The column of a toy robot arm stands on this piece and turns with it, just above the base's deck. Measured from the turning axis, the column's foot reaches 23.5 mm forward, 25 mm back and 20.1 mm to each side. Its two legs, 14 × 2.5 mm in section with the long side fore and aft, pass down at 16.85 mm to either side, into the 46 mm flange of a spindle underneath. A crosswise web has a tab of 12 × 2.5 mm centred 3 mm behind the axis. The spindle's lug, 12 × 2.5 mm and lengthwise, comes up through the piece, centred 14 mm behind. Fixed tabs on the deck come within 34 mm of the axis, and so, at one end of the swing, do the prongs of a carriage that slides in the deck's slots; both stand as high as the piece. A hard push turns it with up to 0.48 N m, a pull with up to 0.32 N m. It is put together by hand without glue, 30,000 times a year.

The piece has to locate four things on one plane and turn without touching its surroundings. A disc cut by laser from 2.5 mm plywood does that.

Its diameter is settled from both sides. The column's farthest corner lies √(25² + 20.1²) = 32 mm from the axis, and the tabs and prongs begin at 34 mm. A 64 mm disc carries the foot out to its corners and clears the tabs and prongs by 2 mm.

The slots for the legs and the web are 0.2 mm shorter than what they take, so they grip by the cut edges. At 16.85 mm from the axis, the peak torque puts 0.48/0.0337 = 14 N on each leg, which the plywood takes easily. The lug's opening has 0.2 mm of play in both directions instead: the legs already locate the spindle, and a second tight fit would fight them.

The part in FreeCAD (millimetres):

```python
"""Turntable."""

import FreeCAD as App
import Part
from FreeCAD import Vector

BOARD = 2.5  # printed model plywood, for the plates that carry load
GRIP = 0.2  # a slot in plywood is so much shorter than its tab, and so grips however thick the sheet runs
PLAY = 0.3
THIN_PLAY = 0.2  # the lug's opening is so much longer and wider than the lug
TAB = 12
SIDES = (-1, 1)  # near, far
TURNTABLE_D = 64
LEG = 14
KEY_X = 14
LUG_WIDTH = 12
INNER_HALF = 10  # inside the forearm and the cylinder housings
BOOM_HALF = INNER_HALF + BOARD + PLAY
COLUMN_HALF = BOOM_HALF + BOARD + PLAY
COLUMN_Y = COLUMN_HALF + BOARD / 2
WEB_X = 3


def opening(x, y, length, width, turn=0):
    box = Part.makeBox(length, width, 2 * BOARD, Vector(x - length / 2, y - width / 2, -BOARD))
    return box.rotated(Vector(x, y, 0), Vector(0, 0, 1), turn)


def slot(x, y, length=TAB, turn=0, takes=BOARD):
    """A slot in plywood; it grips a tab by its two cut edges."""
    return opening(x, y, length - GRIP, takes, turn)


def leg_slots():
    return [slot(0, side * COLUMN_Y, LEG) for side in SIDES]


turntable = Part.makeCylinder(TURNTABLE_D / 2, BOARD, Vector(0, 0, -BOARD / 2))
turntable = turntable.cut(leg_slots() + [
    slot(WEB_X, 0, turn=90),
    opening(KEY_X, 0, LUG_WIDTH + THIN_PLAY, BOARD + THIN_PLAY),  # for the spindle's lug
])

result = turntable
Part.show(result)
```
